- Turns a robot's wrist drive through 90°, from a tube to a cross shaft. 400 a year.
- Datum: the point where the two shaft axes meet.
- Its mate is a straight-toothed mitre gear, 18 teeth, module 3.
- The tube is 25 mm in diameter, with a 5 mm wide key 16 mm long.
- A bearing's inner ring faces the gear 39 mm from the datum, and a circlip holds it from 19.5 mm. Thin shims, about 0.5 mm at each end, must be able to set the mesh and take up the float.
- The chamber round it is 120 mm across.
- Peak torque 13.3 N m at up to 2,600 rpm, in both directions, in oil.

The mate fixes the teeth: 18 of module 3, on a 45° pitch cone 54 mm across. What remains is to fit them and a keyed hub between bearing and circlip.

The gear reaches from 20 to 38.5 mm from the shaft crossing, which leaves 0.5 mm for a shim at each end. The teeth are about 10 mm long on the pitch cone. At their mean radius of 23.5 mm the peak force is 13.3 / 0.0235 = 570 N.

I turn the blank from 16MnCr5 and mill the teeth. Their gaps are nowhere narrower than 2.1 mm, so a 2 mm cutter passes. Case-hardening and superfinishing follow, and then the bore is ground.

A 38 mm hub gives 4 mm over the keyway at the back. The weak place is the small end, where about 1.4 mm remains between a keyway corner and the tooth root. Hardening cracks have to be looked for there.

The model, in build123d:

```python
"""A5 bevel gear."""

import math
from build123d import *

LEAD = 0.5  # lead-in chamfer
KEY_W = 5
KEY_RISE = {5: 2, 8: 3, 10: 3}  # a key's height over its shaft, by width
KEY_PLAY = 0.3


def seat(x, y, z, way, across):
    return Location(Plane((x, y, z), x_dir=across, z_dir=way))


def up(x=0, y=0, z=0):
    return Pos(x, y, z)


BEVEL_MODULE, BEVEL_TEETH, BEVEL_FACE, BEVEL_BACKLASH, BEVEL_BACK = 3, 18, 11, 0.14, 40
BEVEL_ROOT_W = 2.1  # straight teeth whose gaps take a 2 mm cutter
TUBE_SHIM = 0.5
NECK_BEARING_Z = BEVEL_BACK - 1
A5_TUBE_D = 25
HUB_GRIP = 20
CUT = Mode.SUBTRACT


def polygon(corners, place=up()):
    """A closed outline through corners (u, v) or (u, v, fillet radius)."""
    with BuildSketch(place, mode=Mode.PRIVATE) as outline:
        points = [c[:2] for c in corners]
        turning = sum(a[0] * b[1] - a[1] * b[0] for a, b in zip(points, points[1:] + points[:1]))
        Polygon(*(points if turning > 0 else points[::-1]), align=None)
        for corner in corners:
            if len(corner) > 2:
                fillet(outline.vertices().sort_by_distance((*corner[:2], 0))[0], corner[2])
    return outline.sketch


def turned(profile, place=up(), mode=Mode.ADD):
    """Revolves the corners (radius, z) about the z axis of place."""
    plane = Plane(place)
    return revolve(polygon(profile, place * Location(Plane.XZ)), Axis(plane.origin, plane.z_dir), mode=mode)


def steps(*rows, inside=False):
    """The corners of a shaft or bore with steps (diameter, from, to), chamfered at both ends."""
    points = [(d / 2, z) for d, z0, z1 in rows for z in (z0, z1)]
    (r0, z0), (r1, z1), c = points[0], points[-1], LEAD if inside else -LEAD
    return [(r0 + c, z0), (r0, z0 + LEAD), *points[1:-1], (r1, z1 - LEAD), (r1 + c, z1)]


def round_piece(outside, inside=()):
    """A turned piece from the corners of its outside and of its bore, both with z rising."""
    turned([*outside, *(inside[::-1] or [(0, outside[-1][1]), (0, outside[0][1])])])


def hub_keyway(d, z0, z1, w=KEY_W):
    with Locations((0, 0, z0)):
        Box(d / 2 + KEY_RISE[w] + KEY_PLAY, w, z1 - z0, align=(Align.MIN, Align.CENTER, Align.MIN), mode=CUT)


def solid_of(feature, *sizes, **options):
    """One feature as a body of its own, such as a core."""
    with BuildPart(mode=Mode.PRIVATE) as body:
        feature(*sizes, **options)
    return body.part


PRESSURE = math.radians(20)


def involute(r, pitch_r):
    """How far an involute has turned at radius r, from where it crosses the pitch circle, in radians."""
    a = math.acos(min(1, pitch_r * math.cos(PRESSURE) / r))
    return math.tan(a) - a - math.tan(PRESSURE) + PRESSURE


HALF = math.sqrt(0.5)
CONE_L = BEVEL_MODULE * BEVEL_TEETH / 2 / HALF
BEVEL_FRONT = BEVEL_BACK - HUB_GRIP
BEVEL_ENDS = (CONE_L - BEVEL_FACE - 3, CONE_L + 1)


def cone_point(along, height):
    return HALF * (along + height), HALF * (along - height)


def bevel_gap(along):
    """One flank of a tooth gap at this distance from the apex, from root to tip: (half width, height over the pitch cone)."""
    module = BEVEL_MODULE * along / CONE_L
    flank = []
    for height in (-1.25, -0.7, 0.15, 1.1):
        r = along + height * module
        angle = (math.pi * module + BEVEL_BACKLASH) / 4 / along + involute(r, along)
        flank.append((max(r * math.sin(angle), BEVEL_ROOT_W / 2), r * math.cos(angle) - along))
    return flank


def bevel_section(along):
    r, z = cone_point(along, 0)
    return seat(r, 0, z, (-1, 0, -1), (0, 1, 0))


def bevel_blank(hub):
    tip_r, tip_z = cone_point(CONE_L, BEVEL_MODULE)
    heel = cone_point(CONE_L, -7)
    return [(tip_r * BEVEL_FRONT / tip_z, BEVEL_FRONT), (tip_r, tip_z), heel, (hub / 2, heel[1])]


def bevel_teeth():
    sections = []
    for along in BEVEL_ENDS:
        root, *flank = bevel_gap(along)
        with BuildSketch(bevel_section(along), mode=Mode.PRIVATE) as section:
            with BuildLine():
                for side in (-1, 1):
                    ThreePointArc(*[(side * x, y) for x, y in flank])
                Polyline(flank[0], root, (-root[0], root[1]), (-flank[0][0], flank[0][1]))
                Line(flank[-1], (-flank[-1][0], flank[-1][1]))
            make_face()
        sections.append(section.sketch)
    gap = solid_of(loft, sections, ruled=True)
    with PolarLocations(0, BEVEL_TEETH, 180 / BEVEL_TEETH):
        add(gap, mode=CUT)


TUBE_BEVEL = ([*bevel_blank(38), (19, NECK_BEARING_Z - TUBE_SHIM)], steps((A5_TUBE_D, BEVEL_FRONT, NECK_BEARING_Z - TUBE_SHIM), inside=True))


def bevel_wheel(outside, inside):
    with BuildPart() as gear:
        round_piece(outside, inside)
        bevel_teeth()
        hub_keyway(2 * inside[1][0], BEVEL_FRONT, BEVEL_BACK)
    return gear.part


result = bevel_wheel(*TUBE_BEVEL)
```
